This shaft delivers a gearbox's torque on both sides. Sizes are in mm from its middle, plus towards the near side.

- Customer's hubs: 50 k6 x 100 from ±117, key 14 x 9 x 80.
- Ball bearings: bore 65, from ±68 to ±91.
- Seals: 65 nominal, from ±102 to ±114. The bearings are fitted over these tracks.
- Gear wheel: bore 70, from -58 to 5, key 20 x 12 x 56, pressed on from the minus end. A loose 10 mm ring fills the gap to the minus bearing.
- A bevel wheel of 65.3 radius turns 110 away, on the plus side.

At 40 rpm it carries 900 N m, reversing, at either end, and 10 kN radially at ±167. The outside is dusty and wet. Production is 1,500 a year.

No teeth are cut on this shaft, so it needs no case-hardening steel. I turn it from C45, mill the keyseats and grind the seats and seal tracks. Left soft, the tracks would wear into grooves from dust under the seal lips. So before grinding they are induction-hardened from ±102 to ±114, to at least 55 HRC, and the model notes this at the tracks.

The weakest place is the inner end of an end keyseat, where a 44.5 mm circle is left. The radial load bends it with 10 kN x 40 mm = 400 N m. With 900 N m of torque the stress is about 100 MPa, which C45 carries.

A 78 mm collar from 5 to 68 mm locates both the wheel and the plus bearing. It passes the bevel wheel with 5.7 mm to spare.

The wheel seat has 0.04 mm of interference, but is eased at its minus end so that the key engages before the fit grips. The seal tracks are 64.9 mm, 0.1 mm under the bearing seats, so the bearings pass without scoring them. Tapered lead-ins protect the lips. Both ends have a tapped M16 centre with 36 mm of thread. With one at the minus end alone, the 434 mm shaft couldn't be turned and ground between centres, nor could a hub be drawn on at the plus end with a screw.

The model, in build123d:

```python
"""Output shaft."""

from math import radians, tan
from build123d import *

BREAK = 0.5  # edge break at the mouth of a tapped hole
SCREW_D = 10
SCREW_PITCH = 1.5
THREAD_L = 18
BEARING_BORE = 65
SEAL_BORE = 65
LIP_LEAD = (1.7, 3)  # lead-in of a seal track: across, along
FINAL_KEY, END_KEY = (20, 12, 56, 7.5), (14, 9, 80, 5.5)  # DIN 6885: width, height, length, depth in the shaft
OUTPUT_HOLE = (16, 2, 36, 19)  # thread, pitch, depth, mouth
EDGE, RELIEF, RELIEF_R = 1, 0.3, 0.8  # chamfers, and DIN 509 E reliefs at the shoulders
K6 = 0.01
FINAL_PRESS = 0.04
P9 = 0.03
EASED = 0.1  # off a shaft where a tight hub or bearing passes over it
FINAL_PILOT_Z = -43
FINAL_FACE = (-45, 5)
FINAL_HUB_Z = -58
FINAL_SEAT_D = 70
COLLAR_D = 78
OUTPUT_BEARING_Z = 68
END_D = 50
END_L = 100
END_Z = 117
TIP_Z = END_Z + END_L
# Before grinding, the seal tracks are induction-hardened from 102 to 114 on each side, to at least 55 HRC
TRACK_D, TRACK_Z = SEAL_BORE - EASED, 97  # h11 for the seal, and clear of the bearing that passes over it
FINAL_KEY_Z = (FINAL_HUB_Z + FINAL_FACE[1]) / 2 - 0.5
END_KEY_Z = END_Z + END_L / 2


def revolved(outline):
    """A solid about z from its half section: (r, z), or (r, z, radius) at a rounded corner."""
    with BuildPart() as part:
        with BuildSketch(Plane.XZ) as section:
            Polygon(*[p[:2] for p in outline], align=None)
            for r, z, radius in [p for p in outline if len(p) == 3]:
                fillet(section.vertices().sort_by_distance((r, z, 0))[0], radius)
        revolve(axis=Axis.Z)
    return part.part


def stepped(start, steps, stock=0):
    """Outline of a shaft from its steps, (diameter, end), with "ground", "track", "toothed" or "waist" after some. Stock lies on the ground ones."""
    outline = []
    for k, (d, end, *kind) in enumerate(steps):
        r = d / 2 + stock * ("ground" in kind)
        for z, way, other in (start, 1, steps[k - 1:k]), (end, -1, steps[k + 1:k + 2]):
            step = (d - other[0][0]) / 2 if other else d
            if abs(step) < EASED:
                corner = [(r, z + way * EDGE * (step > 0))]
            elif step > 0 and "track" in kind:
                corner = [(d / 2 - LIP_LEAD[0], z), (r, z + way * LIP_LEAD[1] * (1 + (r - d / 2) / LIP_LEAD[0]))]
            elif step > 0 and "toothed" not in kind:
                edge = step if other and "waist" in other[0] else min(EDGE, step / 2.5)
                corner = [(d / 2 - edge, z), (r, z + way * (edge + r - d / 2))]
            elif "ground" in kind:
                foot = d / 2 - RELIEF
                corner = [(foot, z, RELIEF_R), (foot, z + way * 1.5), (r, z + way * (1.5 + 3 * (r - foot)))]
            else:
                corner = [] if "waist" in kind else [(r, z)]
            outline += corner[::way]
        start = end
    return outline


def closed(outline):
    return [(0, outline[0][1]), *outline, (0, outline[-1][1])]


def tapped(depth=THREAD_L, d=SCREW_D, pitch=SCREW_PITCH):
    """A blind tapped hole that runs down from z = 0."""
    core, drilled = (d - pitch) / 2, depth + 3 * pitch
    return revolved([(0, 0), (d / 2 + BREAK, 0), (d / 2, -BREAK), (d / 2, -depth), (core, -depth), (core, -drilled), (0, -drilled - core * tan(radians(20)))])


def end_hole(hole, z):
    """A tapped centre in the end of a shaft that looks to -z."""
    d, pitch, depth, mouth = hole
    centre = revolved([(0, 0), (mouth / 2, 0), (0, -mouth / 2 / tan(radians(30)))])
    return Pos(0, 0, z) * Rot(180, 0, 0) * (tapped(depth, d, pitch) + centre)


def key_place(key, d, z):
    """The floor of a keyseat, which faces +x on its shaft."""
    width, height, length, in_shaft = key
    return Plane((d / 2 - in_shaft, 0, z), x_dir=(0, 0, 1), z_dir=(1, 0, 0)).location


def keyseat(key, d, z):
    width, height, length, in_shaft = key
    with BuildPart() as seat:
        with BuildSketch(key_place(key, d, z)):
            SlotOverall(length, width - P9)
        extrude(amount=height)
    return seat.part


def output_outline(stock=0):
    end, journal = END_D + K6, BEARING_BORE + K6
    return stepped(-TIP_Z, [(end, -END_Z, "ground"), (TRACK_D, -TRACK_Z, "ground", "track"), (journal, FINAL_HUB_Z + 0.5, "ground"),
                            (FINAL_SEAT_D - EASED, FINAL_PILOT_Z, "ground"), (FINAL_SEAT_D + FINAL_PRESS, FINAL_FACE[1], "ground"), (COLLAR_D, OUTPUT_BEARING_Z),
                            (journal, TRACK_Z, "ground"), (TRACK_D, END_Z, "ground", "track"), (end, TIP_Z, "ground")], stock)


OUTPUT_KEYS = [(FINAL_KEY, FINAL_SEAT_D, FINAL_KEY_Z), (END_KEY, END_D, END_KEY_Z), (END_KEY, END_D, -END_KEY_Z)]

with BuildPart() as shaft:
    add(revolved(closed(output_outline())))
    centre = end_hole(OUTPUT_HOLE, -TIP_Z)
    add([centre, Rot(180, 0, 0) * centre, *[keyseat(*key) for key in OUTPUT_KEYS]], mode=Mode.SUBTRACT)  # the same centre in both ends

result = shaft.part
```
